- Fixed outer race for the crossed rollers of two gripper fingers, one rail on each side of them.
- Datum: middle of the seat, on the gripper's centre plane; x along the travel, y outward, z up.
- Rollers: 2 x 1.9 mm, crossed at 90°, row centre at y 2.75, z 2.7. Their centres reach x ±14.13. The fingers' sides are at y 2.5, and a 0.4 mm cage runs between.
- Housing: flat seat, wall at y 8.2; M1.6 cap screws at x ±11, y 6.5; a 2 mm dowel at x 7.6, y 6, standing 2.4 high. One rail is pushed inward by up to 0.1 mm to preload the rollers.
- Room: inside a 32.5 mm circle about the gripper's axis; a soft cover lies above z 5.1.
- Load: 0.9 N m of tilt from each finger, shared by two rails. Races need 58 HRC; the shop's stainless stops at 52.
- Dry, greased; 6,000 a year.

The hardness rules out the shop's stainless, so the rail is 100Cr6 at 60 HRC, blackened against rust. It is milled from square bar, then ground on its seats and race after hardening.

The inner face is at y 3, which leaves 0.5 mm to the finger for the cage. The 90° race has a 0.4 mm relief at its root, so the grinding wheel can finish both flanks. Flared ends lead the rollers in. At 30 mm long, the race is still whole at x 14.2, just past the outermost roller's centre.

A square corner at that length would lie 17.1 mm from the axis, outside the 16.25 mm allowed. Cutting 1.3 x 2.6 mm off brings it to 16.0 mm.

The rail is 4.5 mm high, with screw seats 1.6 mm deep, so the heads end flush under the cover. The dowel's hole is 2.2 mm and gives the 0.1 mm for preload.

CAD program (FreeCAD, mm):

```python
"""Rail. The back rail; the origin is under its middle, on the gripper's centre plane."""

import math
import FreeCAD as App
import Part
from FreeCAD import Vector

TOP_Z = 49
LEAD = 0.3
LEDGE_Z = 44.5
RAIL_IN = 3
RAIL_OUT = 8.2
RAIL_L, RACE_Z = 30, 47.2  # the race is whole out to the outermost roller's centre, at x 14.13
RAIL_BEVEL_X, RAIL_BEVEL_Y = 1.3, 2.6  # the back corners are cut off to lie within the 32.5 mm circle
RAIL_H = TOP_Z - LEDGE_Z
HOLES_Y = 6.5
RAIL_SCREW_X = 11
SMALL_CLEAR = 1.8
SMALL_HEAD_H = 1.6
SMALL_SEAT = 3.2
DOWEL_X = 7.6
DOWEL_Y = 6
DOWEL_HOLE_D, DOWEL_HOLE_DEPTH = 2.2, 2.7  # blind in the rail, with room for the preload
ROLLER_D = 2
VEE_DEPTH = ROLLER_D / math.sqrt(2)  # from the row's centre to the apex of a 90 degree race
RELIEF_W, RACE_LEAD = 0.4, 0.25  # grinding relief at the apex, and the lead-in at each end of a race
FINGER_W = 5
ROW_Y = (FINGER_W / 2 + RAIL_IN) / 2


def prism(points, direction):
    """Solid that a closed polygon sweeps along a vector."""
    return Part.Face(Part.makePolygon(points + points[:1])).extrude(direction)


def race(apex, way, stock=0.0):
    """Section (y, z) of a V-race that opens along y toward 'way', with the relief at its root and stock on its flanks."""
    half, rise = RELIEF_W / 2, stock * math.sqrt(2)
    upper = [(apex, half), (apex + way * (half + rise), half), (apex + way * (VEE_DEPTH + rise), VEE_DEPTH)]
    return (upper + [(y, -z) for y, z in reversed(upper)])[::-way]


def race_mouth(x, apex, z, way, past=0.0):
    """The countersink that leads the rollers into a race's end; its point reaches so far past the apex."""
    return Part.makeCone(RACE_LEAD - past, RACE_LEAD + VEE_DEPTH, VEE_DEPTH + past,
                         Vector(x, apex - way * past, z), Vector(0, way, 0))


def screw_seat(x):
    """Seat for a screw's head, round at the front and open to the back."""
    r = SMALL_SEAT / 2
    z = RAIL_H - SMALL_HEAD_H
    back = 2 * RAIL_OUT - HOLES_Y
    left, right = Vector(x - r, HOLES_Y, z), Vector(x + r, HOLES_Y, z)
    front = Part.Arc(left, Vector(x, HOLES_Y - r, z), right).toShape()
    sides = Part.makePolygon([right, Vector(x + r, back, z), Vector(x - r, back, z), left])
    return Part.Face(Part.Wire([front] + sides.Edges)).extrude(Vector(0, 0, 2 * SMALL_HEAD_H))


end = [
    (RAIL_L / 2 - LEAD, RAIL_IN),
    (RAIL_L / 2, RAIL_IN + LEAD),
    (RAIL_L / 2, RAIL_OUT - RAIL_BEVEL_Y),
    (RAIL_L / 2 - RAIL_BEVEL_X, RAIL_OUT),
]
plan = end + [(-x, y) for x, y in reversed(end)]
rail = prism([Vector(x, y, 0) for x, y in plan], Vector(0, 0, RAIL_H))

section = [Vector(-RAIL_L, y, RACE_Z - LEDGE_Z + z) for y, z in race(ROW_Y + VEE_DEPTH, -1)]
rail = rail.cut(prism(section, Vector(2 * RAIL_L, 0, 0)))
for x in (-RAIL_L / 2, RAIL_L / 2):
    rail = rail.cut(race_mouth(x, ROW_Y + VEE_DEPTH, RACE_Z - LEDGE_Z, -1, RACE_LEAD))

# The screws' heads lie in seats that are open to the back
for x in (-RAIL_SCREW_X, RAIL_SCREW_X):
    rail = rail.cut(screw_seat(x))
    rail = rail.cut(Part.makeCylinder(SMALL_CLEAR / 2, RAIL_H + 2, Vector(x, HOLES_Y, -1)))

dowel = Vector(DOWEL_X, DOWEL_Y, 0)
sink_r = DOWEL_HOLE_D / 2 + LEAD
rail = rail.cut(Part.makeCylinder(DOWEL_HOLE_D / 2, DOWEL_HOLE_DEPTH, dowel))
rail = rail.cut(Part.makeCone(sink_r, 0, sink_r, dowel))

result = rail.removeSplitter()
Part.show(result)
```
